- Stiffener behind the moving blade beam of a guillotine shear for 3 mm steel. It keeps the upper cutting edge from bending away from the lower blade.
- Zero is the middle of the upper cutting edge: y to the rear, z up.
- The beam is a welded steel box 2104 mm long. Its rear wall, 8 mm mild steel, stands upright at y 130 and is flat up to z 162. The wall's lower edge climbs from z 43 at the right end to z 117 at the left.
- Parting force: up to 30 % of the 41 kN cut, so 12 kN along y (estimate).
- Room: covers stand 1048 mm to either side of the middle; stay in front of y 255. The back gauge's clamping levers pass underneath, up to z 151.
- The beam moves 88 mm, 34 times a minute, in grinding dust. Hands reach in here to set the gauge.
- 60 a year.

The force acts horizontally, so the rib lies flat, with its width along the force. It is a 5 mm plate of S235, 2088 x 115 mm. Lying flat it has 5 x 115³ / 12 = 634,000 mm⁴ of its own; the same strip upright against the wall would have 1,200.

It is laser cut, because it is a plain flat blank, and welded to the beam's rear wall along its whole length. It is stress-relieved with the beam, before the blade's seat is machined, so that the long weld cannot pull the seat out of true afterwards.

Its top lies at z 162, the highest flat place on the wall. The underside at z 157 then passes 6 mm above the gauge's levers. The ends stop 4 mm short of the side covers, and the rear edge lies at y 245.

The free edges are broken by 0.5 mm for the hands that reach in. The welded edge stays square.

CAD program (FreeCAD, mm):

```python
"""Beam shelf. Welded all along, it is the rib that holds the edge against the force that parts the blades."""

import FreeCAD as App
import Part
from FreeCAD import Vector

EDGE_BREAK, THIN_EDGE_SHARE = 0.5, 0.2  # the chamfer on cut edges that a hand meets; on thin sheet, its share of the thickness
SLIDER_W = 130
SHELF_HALF, SHELF_REAR, SHELF_TOP, SHELF_T = 1044, 245, 162, 5


def cut_edges(sheet, t):
    """The square edges round both faces of a sheet of that thickness, without those of its holes."""
    return [edge for face in sheet.Faces if face.BoundBox.ZLength < t / 2 for edge in face.OuterWire.Edges]


def beam_shelf_blank():
    shelf = Part.makeBox(2 * SHELF_HALF, SHELF_REAR - SLIDER_W, SHELF_T,
                         Vector(-SHELF_HALF, SLIDER_W, SHELF_TOP - SHELF_T))
    rear_corners = [edge for edge in shelf.Edges
                    if edge.BoundBox.ZLength > SHELF_T / 2 and edge.CenterOfMass.y > SHELF_REAR - 1]
    return shelf.makeFillet(5, rear_corners)


blank = beam_shelf_blank()
t = SHELF_T
met = lambda edge: edge.CenterOfMass.y > SLIDER_W + 1

result = blank.makeChamfer(min(EDGE_BREAK, THIN_EDGE_SHARE * t), [edge for edge in cut_edges(blank, t) if met(edge)])
Part.show(result)
```
